A dispensing machine's table drive sits on a flat steel bed, and the bed rests on two welded cross tubes. We need the seat between tube and bed, one on each tube, 240 a year.

Measure from the machine's centreline and the tube's top. The tube is 60 mm square with 8 mm outside corner radii. The bed's underside lies 10 mm above it and is 270 mm wide. The bed has holes for M8 screws at 66 mm to each side, and a hole for an 8 mm dowel at 45 mm to the right. Both seats, 520 mm apart, must end up in one plane although the frame pulls when it is welded. If the screws slip as the table stops, up to 2,150 N along the machine can fall on a single dowel.

Welding will move the tubes by more than the bed can accept, so the seat has to be machined afterwards, and it needs metal to spare. I laser-cut S235 plate 2 mm too thick, weld it on, then face both seats to 10 mm in one clamping and ream and tap them there.

The pad is 44 mm wide, the flat that remains between the tube's corner radii, and 270 mm long to support the bed's full width. Two M8 threads at ±66 mm go right through the 10 mm.

The dowel sits in a reamed 7.99 mm hole at -45 mm. With 9 mm of it pressed in, 2,150 / (8 x 9) = 30 MPa on the hole's wall, which mild steel takes easily. The corners are rounded by 3 mm.

The model, in build123d:

```python
"""Bed pad."""

from build123d import *

PAD = 10
BED_BOLT_Y = 66
BED_DOWEL_Y = -45
DOWEL_SEAT = 7.99
X, Y, Z = Vector(1, 0, 0), Vector(0, 1, 0), Vector(0, 0, 1)
CUT = Mode.SUBTRACT


def both(half):
    return (-half, half)


def bosses(d, length, points, way, mode=Mode.ADD):
    with Locations(*[Plane(p, z_dir=way) for p in points]):
        Cylinder(d / 2, length, align=(Align.CENTER, Align.CENTER, Align.MIN), mode=mode)


def holes(d, depth, points, way):
    bosses(d, depth, points, way, CUT)


def across(way, at):
    """The sketch plane across an axis: (y, z) across X, (x, z) across Y, (x, y) across Z."""
    return Plane.YZ.offset(at) if way == X else Plane.XZ.offset(-at) if way == Y else Plane.XY.offset(at)


def rounded(size, radius, way, span, at=(0, 0), mode=Mode.ADD):
    with BuildSketch(across(way, min(span))) as section:
        with Locations(at):
            RectangleRounded(*size, radius)
    extrude(section.sketch, abs(span[1] - span[0]), dir=way, mode=mode)


with BuildPart() as pad:
    rounded((44, 270), 3, Z, (0, PAD))
    holes(8, PAD, [(0, y, 0) for y in both(BED_BOLT_Y)], Z)
    holes(DOWEL_SEAT, PAD, [(0, BED_DOWEL_Y, 0)], Z)

result = pad.part
```
